- Carries a top jaw on a two-jaw chuck; slides 4.4 mm inward from the open position given here. Depths run from the chuck's face.
- Guideway: 40 mm wide, 56.5 deep, side slots 61 mm across from 23 to 40; chuck rim at radius 127.
- Plunger, moving back 25 mm: T-groove 42 x 13 mm, throat 23.5, lips 15 thick. The lips' inner face passes radius 31 at depth 6, sloping 10° outward behind. Load 54 kN.
- Cover: 5 mm thick, 41 mm notch from radius 49.
- Top jaw: 1.5 mm x 60° serration, crests 2.9 mm above the face. It grips with 45 kN, 23 mm above.
- T-nut: 50 mm long, neck 15.97, foot 22.5 x 8.5 with its top at 9; centred at radius 80, resettable 19.5 outward.
- Catch screw: 16 mm, radius 80, tip at 48.
- Grease plugs: two M4 x 4 set screws, one in each rib's tip, shut the cross drilling.
- 4,000 rpm, chips; greased through an M8 x 1 nipple outside. 1,000 a year.

Two sliding loads meet here: 54 kN on the wedge, and the grip's tilt on the guides. So the jaw is 20MnCr5, milled from square bar, case-hardened to 58 HRC and ground where it slides.

It is 39.96 mm wide, with ribs 60 mm across and 16.96 mm thick. Round undercuts at the ribs' roots ease the stress and free the grinding wheel. The hook is 39 mm wide and 12.92 mm thick, on a 17 mm neck with 3 mm root radii. Its front 12 mm, level with the T-slot, is eased off the lips.

At speed, mass costs grip. A pocket and two deep slots in the back remove about 0.3 kg, and the pocket also receives the catch screw, 0.5 mm clear when open.

The T-slot ends blind, so chips can't follow it to the wedge. The inner step runs 0.2 mm under the cover. A 7 mm bore leads grease to ribs and hook.

The model, in build123d:

```python
"""Master jaw."""

from math import ceil, cos, radians, sin, tan
from build123d import *

CHAMFER = 1
PLAY, GAP = 0.04, 0.5  # between ground faces that slide, and between faces that carry nothing
BODY_L = 89
WAY_W, WAY_DEPTH, RIB_SLOT_W, RIB_FRONT, RIB_BACK = 40, 56.5, 61, -23, -40
CATCH_X = 80
CATCH_M = 16
WEDGE_ANGLE = 10
PLUNGER_Z, WEDGE_R = -6, 31  # the plunger's front when open, and the inner face of its lips there
GROOVE_H = 13
LIP_T = 15
HOOK_W = 39
NECK_W = 17
NECK_R = 3
THROAT_W, SHOULDER = NECK_W + 2 * NECK_R + GAP, LIP_T + 2 * GAP
LEAD_L, LEAD_ANGLE = 2, 30  # the ramp on which the groove's floor picks up the hook
EASE_L, EASE_ANGLE = 12, 5  # the hook's front, which has the T-slot behind it, is eased off the lips
JAW_IN, JAW_OUT, SERRATION_Z = 57, 125, 2.9  # the crests stand above the body's face
JAW_BACK, RIB_W, RIB_T = GAP - WAY_DEPTH, RIB_SLOT_W - 2 * GAP, RIB_FRONT - RIB_BACK - PLAY
UNDERCUT_D, UNDERCUT_DEPTH, UNDERCUT_END = 3, 0.6, 46  # round run-out for the grinding wheel at the ribs' roots
UNDERCUT_Y, UNDERCUT_Z = [(size + UNDERCUT_D) / 2 - UNDERCUT_DEPTH for size in (WAY_W - PLAY, RIB_T)]
UNDERCUTS = [(y * UNDERCUT_Y, (RIB_FRONT + RIB_BACK) / 2 + z * UNDERCUT_Z) for y, z in ((1, 1), (1, -1), (-1, -1), (-1, 1))]
SLOT_W, PITCH, TOOTH_H = 16, 1.5, 1.05  # jaw 10 in: slot 16, serration 1.5 x 60 deg
FLANK = TOOTH_H * tan(radians(30))  # half a groove's width
TEE_W, TEE_TOP, TEE_FLOOR, TEE_CHAMFER = 24, -9, -18.5, 3
TEE_END, RUN_OUT_D = 58, 18  # the T-slot ends blind, so that it leads no chips to the wedge
RIB_BEVEL = 2  # keeps the ribs' corners inside the rim
GREASE_Z, NIPPLE_POCKET, NIPPLE_SUNK = -31, 16, 11
NIPPLE_M = 8
NIPPLE_DEPTH = 8
GREASE_D, GREASE_END, FEED_D, FEED_DEPTH, CROSS_X = 7, 59, 5, 38, 64  # grease ways
PLUG_M = 4
PLUG_TAP_DEPTH = 5.2
OUTLET_D, OUTLET_Y, EAR_Y = 2.5, 24.5, (THROAT_W + HOOK_W) / 4  # outlets in the faces of ribs and hook that bear
SPREAD_END, SPREAD_DEPTH = 112, 0.8  # grease grooves
RIB_TIPS = [Location((CROSS_X, s * RIB_W / 2, GREASE_Z), (-90 * s, 0, 0)) for s in (1, -1)]
STEP_R = NECK_R  # root of the step under the cover, which the hook pulls on
HOLLOW_IN, HOLLOW_OUT, HOLLOW_W, HOLLOW_Z = CATCH_X - CATCH_M / 2 - GAP, 122, 33, -41.5
DEEP_OUT, DEEP_W, DEEP_Z = 113, 10.5, -22.5
COVER_T = 5
HOOK_FRONT = -COVER_T - 0.2  # the jaws' steps run close under the cover and keep its notches shut
COARSE = {4: 0.7, 5: 0.8, 6: 1, 8: 1.25, 10: 1.5, 12: 1.75, 16: 2}
DOWN = (Align.CENTER, Align.CENTER, Align.MAX)
OUTWARD = (Align.MIN, Align.CENTER)


def core(m):
    """Tap drill for a coarse thread."""
    return round(m - COARSE[m], 1)


def wedge_plane(front):
    """Section across the wedge: x outward from the lips' inner face, z forward along the slope."""
    return Plane((WEDGE_R, 0, front)).rotated((0, -WEDGE_ANGLE, 0))


def feed_mouth():
    """Place along the slope of the grease feed, which runs square to the hook's face into the grease bore."""
    return wedge_plane(PLUNGER_Z).to_local_coords(Vector(GREASE_END + FEED_D / 2, 0, GREASE_Z)).Z


def hook_end(x):
    """Place along the slope of the hook's back end, x out from the lips."""
    return (JAW_BACK - PLUNGER_Z - x * sin(radians(WEDGE_ANGLE))) / cos(radians(WEDGE_ANGLE))


def groove_xs(length, first):
    """Roots of a serration, from the jaw's outer end inward."""
    return [-first - i * PITCH for i in range(ceil((length - first + FLANK) / PITCH))]


def drill_hole(d, depth, thread=0, thread_depth=0, mouth=0):
    """The room of a drilled hole with its point, thread and countersink, down from z = 0."""
    with BuildPart() as hole:
        Cylinder(d / 2, depth, align=DOWN)
        with Locations((0, 0, -depth)):
            Cone(0, d / 2, d / 2 * tan(radians(31)), align=DOWN)
        if thread:
            Cylinder(thread / 2, thread_depth, align=DOWN)
        if mouth:
            Cone(0, mouth / 2, mouth / 2, align=DOWN)
    return hole.part


wedge = wedge_plane(PLUNGER_Z)
hook_face = Plane(wedge * Location((PLAY - GROOVE_H, 0, feed_mouth()), (0, -90, 0)))
with BuildPart() as jaw:
    with BuildSketch(Plane.YZ):  # cross-shaped section
        with Locations((0, SERRATION_Z)):
            Rectangle(WAY_W - PLAY, SERRATION_Z - JAW_BACK, align=(Align.CENTER, Align.MAX))
        with Locations((0, (RIB_FRONT + RIB_BACK) / 2)):
            Rectangle(RIB_W, RIB_T)
    extrude(amount=JAW_OUT)
    with BuildSketch(Plane.YZ.offset(UNDERCUT_END)), Locations(UNDERCUTS):
        Circle(UNDERCUT_D / 2)
    extrude(amount=JAW_OUT, mode=Mode.SUBTRACT)
    with BuildSketch():
        Polygon((JAW_OUT, WAY_W / 2), (JAW_OUT, RIB_W / 2), (JAW_OUT - RIB_BEVEL, RIB_W / 2), align=None)
        mirror(about=Plane.XZ)
    extrude(amount=WAY_DEPTH, both=True, mode=Mode.SUBTRACT)
    foot = [(TEE_W / 2, TEE_TOP), (TEE_W / 2, TEE_FLOOR + TEE_CHAMFER), (TEE_W / 2 - TEE_CHAMFER, TEE_FLOOR)]
    with BuildSketch(Plane.YZ.offset(TEE_END)):  # T-slot
        tee = [(SLOT_W / 2, SERRATION_Z), (SLOT_W / 2, TEE_TOP), *foot]
        Polygon(*[(-y, z) for y, z in tee], *tee[::-1], align=None)
    extrude(amount=JAW_OUT, mode=Mode.SUBTRACT)
    with BuildSketch(Plane.XZ.shift_origin((TEE_END, 0, 0))):  # its round end
        Polygon((0, SERRATION_Z), (RUN_OUT_D / 2, SERRATION_Z), (RUN_OUT_D / 2, TEE_TOP), *foot, (0, TEE_FLOOR), align=None)
    revolve(axis=Axis((TEE_END, 0, 0), (0, 0, 1)), mode=Mode.SUBTRACT)
    with BuildSketch(Plane.XZ), Locations((JAW_IN, HOOK_FRONT)):  # step under the cover
        RectangleRounded(JAW_IN, WAY_DEPTH, STEP_R, align=(Align.MAX, Align.MIN))
    extrude(amount=WAY_W, both=True, mode=Mode.SUBTRACT)
    with BuildSketch(wedge):  # sloping hook
        with Locations((SHOULDER, 0)):
            Rectangle(JAW_OUT, 2 * RIB_W, align=(Align.MAX, Align.CENTER))
        with Locations((PLAY - GROOVE_H, 0)):
            Rectangle(JAW_IN, HOOK_W, align=OUTWARD, mode=Mode.SUBTRACT)
        with Locations((-PLAY, 0)), GridLocations(0, NECK_W + WAY_W, 1, 2):
            RectangleRounded(SHOULDER + PLAY, WAY_W, NECK_R, align=OUTWARD)
    extrude(amount=BODY_L, both=True, mode=Mode.SUBTRACT)
    for along, angle, reach in ((hook_end(0) + CHAMFER, 45, 2 * NECK_R), (-EASE_L, -EASE_ANGLE, 2 * EASE_L)):  # lead-ins and easing
        with BuildSketch(wedge * Location((-PLAY, 0, along), (0, angle, 0))), GridLocations(0, NECK_W + WAY_W, 1, 2):
            RectangleRounded(SHOULDER / 2, WAY_W, NECK_R, align=OUTWARD)
        extrude(amount=reach, both=True, mode=Mode.SUBTRACT)
    with Locations(wedge * Location((PLAY - GROOVE_H, 0, hook_end(-GROOVE_H) + LEAD_L), (0, -LEAD_ANGLE, 0))):
        Box(LEAD_L, WAY_W, 4 * LEAD_L, align=(Align.MAX, Align.CENTER, Align.CENTER), mode=Mode.SUBTRACT)
    with BuildSketch(Plane.XY.offset(HOLLOW_Z)), Locations((HOLLOW_IN, 0)):
        RectangleRounded(HOLLOW_OUT - HOLLOW_IN, HOLLOW_W, DEEP_W / 2, align=OUTWARD)
    extrude(amount=-WAY_DEPTH, mode=Mode.SUBTRACT)
    with BuildSketch(Plane.XY.offset(DEEP_Z)), Locations(((HOLLOW_IN + DEEP_OUT) / 2, 0)), GridLocations(0, HOLLOW_W - DEEP_W, 1, 2):
        SlotOverall(DEEP_OUT - HOLLOW_IN, DEEP_W)
    extrude(amount=-WAY_DEPTH, mode=Mode.SUBTRACT)
    with BuildSketch(Plane.XZ):  # serration
        with Locations([(JAW_OUT + x, SERRATION_Z) for x in groove_xs(JAW_OUT - JAW_IN, PITCH / 2)]):
            Polygon((-FLANK, 0), (0, -TOOTH_H), (FLANK, 0), align=None)
    extrude(amount=WAY_W, both=True, mode=Mode.SUBTRACT)
    with Locations(Plane((JAW_OUT, 0, GREASE_Z), z_dir=(1, 0, 0))):
        Cylinder(NIPPLE_POCKET / 2, NIPPLE_SUNK, align=DOWN, mode=Mode.SUBTRACT)
        add(drill_hole(GREASE_D, JAW_OUT - GREASE_END, NIPPLE_M, NIPPLE_SUNK + NIPPLE_DEPTH), mode=Mode.SUBTRACT)
    with Locations(hook_face):  # grease to the hook's inner face, across it, and through its ears to the lips
        add(drill_hole(FEED_D, FEED_DEPTH), mode=Mode.SUBTRACT)
        with GridLocations(0, 2 * EAR_Y, 1, 2):
            Hole(OUTLET_D / 2, GROOVE_H)
    with BuildSketch(hook_face):
        SlotCenterToCenter(2 * EAR_Y, OUTLET_D, rotation=90)
    extrude(amount=-SPREAD_DEPTH, mode=Mode.SUBTRACT)
    with Locations(RIB_TIPS):  # grease to both faces of each rib, and along them
        add(drill_hole(core(PLUG_M), RIB_W / 2, PLUG_M, PLUG_TAP_DEPTH), mode=Mode.SUBTRACT)
    with Locations([(x, s * OUTLET_Y) for x in (CROSS_X, SPREAD_END) for s in (1, -1)]):
        Hole(OUTLET_D / 2)
    with BuildSketch(Plane.YZ.offset(CROSS_X)), Locations((0, (RIB_FRONT + RIB_BACK) / 2)), GridLocations(2 * OUTLET_Y, RIB_T, 2, 2):
        RegularPolygon(SPREAD_DEPTH, 4)
    extrude(amount=SPREAD_END - CROSS_X, mode=Mode.SUBTRACT)

result = jaw.part
```
